Inner half of a folding drone arm's hinge, fixed in the body. Positions in mm along the arm, outward from the hinge plane.

- Body: socket 26.2 bore, mouth at -25; two opposed M4 screws at -33, parallel to the pin. Must seal.
- Arm's tongue: 10.0 thick with its bushes, radius 5.5 round a 5 mm pin, 20 long. The pin lies 7.5 to one side of the axis; the arm folds 106° that way.
- Locking sleeve: slides over the joint, bore 29.06, ending at -21.2. It needs a 15° conical seat that starts at 29 diameter and -17.5, and a seal at -16.
- Detent: plunger 8 x 14 and spring, 19 long when fitted, pressing on the tongue towards the pin with 200 N.
- Leads: a 9.5 mm way, 5.2 from the axis, opposite the pin.
- Load: 45 N across the arm, 302 out.
- Outdoors, hosed. 400 a year.

At the body's mouth the load is 45 N x 0.327 m = 14.7 N m. With the lead way, detent bore and screw hole taken out, the 26 mm spigot sees about 12 MPa, so 6061-T6 has ample strength. Hard anodising protects the cone and the 29 mm seat, where the sleeve rubs.

Most of the shape is round, so it is turned from both ends: spigot, a 35 mm flange that sets the depth, cone, and the hinge's cylinder. O-ring grooves at -43 and -16 seal the body and the sleeve. They don't seal the M4 hole, which runs right through the spigot and cuts 1.55 mm into the lead way: water could follow the screws' threads past both rings. The screws therefore go in with medium thread locker all round their threads, which seals them too. It gets a day to cure before the first hosing, and is renewed whenever the screws have been out. Milling then opens the fork to 10.1 mm, which leaves the tongue 0.1 mm of play, and shapes ears of 5.5 mm radius round the pin.

The pin hole is 4.98 mm, a light press, and the sleeve covers the pin's ends. The detent's bore is 8.2 mm and ends 38.5 mm from the pin: 5.5 for the tongue, 14 for the plunger and 19 for the spring.

The model, in build123d:

```python
"""Arm root."""

from math import hypot, radians, tan
from build123d import *

LEAD_IN = 0.5
FOLD = 106
HINGE_D = 29
PIN_D = 5
PIN_Y = 7.5
EAR_R = 5.5
EAR_ROOM = 7.7
FORK_GAP = 10.1
WIRE_WAY_D, WIRE_WAY_Y = 9.5, -5.2
CONE_X, CONE_ANGLE = -17.5, 15  # the sleeve seats on this cone of the root, which takes out the play
FLANGE_D, FLANGE_X, FLANGE_T = 35, -25, 3
SPIGOT_D = 26
SPIGOT_X = -50
ROOT_SCREW_X = -33
PIN_PRESS = 0.02
PLUNGER_D = 8
PLUNGER_L = 14
DETENT_FITTED = 19
SPIGOT_GROOVE = (23, -43, 2.6)
ROOT_GROOVE = (26.7, -16, 2)
ON = (Align.CENTER, Align.CENTER, Align.MIN)
CUT = Mode.SUBTRACT
X = Vector(1, 0, 0)


def facing(point, z_dir, x_dir=None):
    """A place whose z axis points along z_dir."""
    return Plane(point, x_dir=x_dir, z_dir=z_dir).location


def rod(start, end, d, mode=Mode.ADD):
    """A round bar, or a bore, between two points."""
    run = Vector(end) - Vector(start)
    with Locations(facing(start, run)):
        Cylinder(d / 2, run.length, align=ON, mode=mode)


def disc(d, z0, z1, mode=Mode.ADD, at=(0, 0)):
    rod((*at, z0), (*at, z1), d, mode)


def turned(profile, axis=Axis.Z, mode=Mode.ADD):
    """Revolves (diameter, station) points about z or x."""
    with BuildSketch(Plane.XZ, mode=Mode.PRIVATE) as half:
        Polygon(*[(d / 2, s) if axis == Axis.Z else (s, d / 2) for d, s in profile], align=None)
    revolve(half.sketch.faces(), axis, mode=mode)


def seal_groove(root_d, middle, width):
    x0, x1 = middle - width / 2, middle + width / 2
    turned([(root_d, x0), (root_d + 4, x0), (root_d + 4, x1), (root_d, x1)], Axis.X, CUT)


def bored(outside, d):
    """Closes an outer profile with a plain bore."""
    return [*outside, (d, outside[-1][1]), (d, outside[0][1])]


def cone_d(x):
    return HINGE_D + 2 * (CONE_X - x) * tan(radians(CONE_ANGLE))


ROOT_PROFILE = [(SPIGOT_D - 1, SPIGOT_X), (SPIGOT_D, SPIGOT_X + LEAD_IN), (SPIGOT_D, FLANGE_X), (FLANGE_D, FLANGE_X),
                (FLANGE_D, FLANGE_X + FLANGE_T), (cone_d(FLANGE_X + FLANGE_T), FLANGE_X + FLANGE_T), (HINGE_D, CONE_X), (HINGE_D, EAR_R + LEAD_IN)]
PLUNGER_X = -EAR_R - PLUNGER_L
DETENT_BORE = PLUNGER_D + 0.2
DETENT_FLOOR = PLUNGER_X - DETENT_FITTED


def hinge_waste(way, ear):
    """What is milled off one half of the rule joint: all past its shoulder and its folding bevel, with or without an ear."""
    far = HINGE_D
    corners = [(0, -far), (far, -far), (far, PIN_Y + 9), (-9 * tan(radians(FOLD / 2)), PIN_Y + 9), (0, PIN_Y)]
    with BuildSketch(mode=Mode.PRIVATE) as waste:
        Polygon(*[(way * x, y) for x, y in corners][::way], align=None)
        with Locations((0, PIN_Y)):
            Circle(EAR_R if ear else EAR_ROOM, mode=CUT if ear else Mode.ADD)
        if ear:
            fillet([v for v in waste.vertices() if hypot(v.X, v.Y - PIN_Y) < EAR_ROOM], 2.5)
    return waste.sketch


def drilled(start, way, d, depth):
    """A blind hole with its drill point."""
    with Locations(facing(start, way)):
        disc(d, 0, depth, CUT)
        with Locations((0, 0, depth)):
            Cone(d / 2, 0, d / 2 * tan(radians(20)), align=ON, mode=CUT)


with BuildPart() as p:
    turned(bored(ROOT_PROFILE, 0), Axis.X)
    extrude(hinge_waste(1, True), HINGE_D, both=True, mode=CUT)
    Box(2 * EAR_ROOM, 2 * HINGE_D, FORK_GAP, mode=CUT)
    seal_groove(*SPIGOT_GROOVE)
    seal_groove(*ROOT_GROOVE)
    disc(PIN_D - PIN_PRESS, -HINGE_D, HINGE_D, CUT, (0, PIN_Y))
    rod((SPIGOT_X, WIRE_WAY_Y, 0), (0, WIRE_WAY_Y, 0), WIRE_WAY_D, CUT)
    disc(4, -SPIGOT_D, SPIGOT_D, CUT, (ROOT_SCREW_X, 0))  # opens into the lead way: thread locker all round the screws' threads keeps water out
    drilled((0, PIN_Y, 0), -X, DETENT_BORE, -DETENT_FLOOR)

result = p.part
```
